A 200 kg welding robot is lifted by a three-leg sling. One leg goes round its shoulder; this part provides the two rear anchor points, one each side, each for up to 1 kN. It also covers the open rear of the robot's waist, whose rim has a radius of 164 mm, but runs out at the left rear into a rounded corner, 128 mm behind the column axis and 166 mm left of it.

Datum: the column axis at floor level. Two machined iron pads, which can be tapped, lie 288 mm up and from 86 to about 120 mm behind the axis. One reaches from 86 to 160 mm left, the other from 68 to 113 mm right.

A motor, 130 mm square, stands on the axis; its top is 322 mm up. On the right, beyond 82 mm, the main arm swings over: nothing there may stand higher than 344 mm. The part stays on the robot for life. 1,500 a year.

One sheet does both jobs: a flat foot covers the waist's rear, and an upright with the eyes is bent up from it. The upright stands 7 mm behind the motor. It has two legs, bent in one stroke and joined above an arch.

The left eye is 32 mm, 390 mm up. On the right the arm leaves less height, so that shoulder stops at 343 mm with a 20 mm eye at 326 mm. The 7 mm of steel above it shears over 2 × 7 × 5 = 70 mm², only 14 MPa at 1 kN.

The right foot is the weak place. It is 46 mm wide, and the pull acts 23 mm ahead of the screw heads: 23,000 / 192 mm³ = 120 MPa in 5 mm plate. S355 gives nearly three times that; S235 would give less than two. Four M8 screws hold the plate. It is laser-cut and powder coated.

The part in CadQuery (millimetres):

```python
"""Hoist plate."""

from math import acos, atan2, cos, dist, radians, sin
import cadquery as cq

RIM = 286
HOIST_X, HOIST_THICK, HOIST_TOE = 72, 5, 128
TUB_COVER_R, TUB_COVER_FRONT = 165, 102  # the hoist plate's foot covers the tub's rear
HOIST_SCREWS = [(104, -146), (104, -102), (104, 80), (104, 102)]


def polar(r, angle, at=(0, 0)):
    return at[0] + r * cos(angle), at[1] + r * sin(angle)


def tangents(a, b):
    """The ends of the line that leaves circle a (u, v, radius) and reaches circle b."""
    out = atan2(b[1] - a[1], b[0] - a[0]) - acos((a[2] - b[2]) / dist(a[:2], b[:2]))
    return polar(a[2], out, a), polar(b[2], out, b)


def bend(start, end, centre, radius, thick):
    """A right-angle bend about centre, from upright to level."""
    u, v = centre
    outer = radius + thick
    return (
        cq.Workplane("XZ", origin=(0, end, 0))
        .moveTo(u - outer, v)
        .threePointArc(polar(outer, radians(225), centre), (u, v - outer))
        .lineTo(u, v - radius)
        .threePointArc(polar(radius, radians(225), centre), (u - radius, v))
        .close()
        .extrude(end - start)
    )


HOIST_SOLE, HOIST_BEND, HOIST_FEET = RIM + 2, 6, ((-162, -86), (68, 114))
HOIST_KNEE = HOIST_SOLE + HOIST_THICK + HOIST_BEND
HOIST_ARCH = [(-86, 347, 40), (68, 347, 40)]
HOIST_SHOULDER = 343  # on the right, under the main arm at its lowest
HOIST_BACK = [(114, HOIST_SHOULDER, 14), (78, HOIST_SHOULDER, 8), (74, 418, 14), (-122, 418, 14), (-126, 346, 16), (-162, 328, 8)]
HOIST_EYES = [(32, (-90, 390)), (20, (91, 326))]
TUB_COVER = [(HOIST_TOE - 16, HOIST_FEET[0][0] + 16, 16), (0, 0, TUB_COVER_R), (HOIST_TOE - 10, HOIST_FEET[1][1] - 6, 6)]

(a, b), (c, d) = HOIST_FEET
heel = HOIST_X + HOIST_THICK + HOIST_BEND

# Upright back
corners = [(a, HOIST_KNEE, 0), (b, HOIST_KNEE, 0), *HOIST_ARCH, (c, HOIST_KNEE, 0), (d, HOIST_KNEE, 0), *HOIST_BACK]
plate = (
    cq.Workplane("YZ", origin=(HOIST_X, 0, 0))
    .polyline([(y, z) for y, z, r in corners])
    .close()
    .extrude(HOIST_THICK)
)
for y, z, r in HOIST_ARCH + HOIST_BACK:
    corner = cq.selectors.NearestToPointSelector((HOIST_X + HOIST_THICK / 2, y, z))
    plate = plate.edges("|X").edges(corner).fillet(r)
for diameter, at in HOIST_EYES:
    plate = plate.pushPoints([at]).circle(diameter / 2).cutBlind(HOIST_THICK)

# Foot
right, rear, left = TUB_COVER
right_end, rear_start = tangents(right, rear)
rear_end, left_start = tangents(rear, left)
foot = (
    cq.Workplane("XY", origin=(0, 0, HOIST_SOLE))
    .moveTo(heel, a)
    .lineTo(right[0], a)
    .tangentArcPoint(right_end, relative=False)
    .lineTo(*rear_start)
    .tangentArcPoint(rear_end, relative=False)
    .lineTo(*left_start)
    .tangentArcPoint((left[0], d), relative=False)
    .lineTo(heel, d)
    .close()
    .extrude(HOIST_THICK)
    .pushPoints(HOIST_SCREWS)
    .circle(9 / 2)
    .cutBlind(HOIST_THICK)
)
gap = (
    cq.Workplane("XY", origin=(0, b, HOIST_SOLE))
    .rect(TUB_COVER_FRONT, c - b, centered=False)
    .extrude(HOIST_THICK)
    .edges("|Z")
    .fillet(6)
)
plate = plate.union(foot.cut(gap))

for start, end in HOIST_FEET:
    plate = plate.union(bend(start, end, (heel, HOIST_KNEE), HOIST_BEND, HOIST_THICK))

result = plate
```
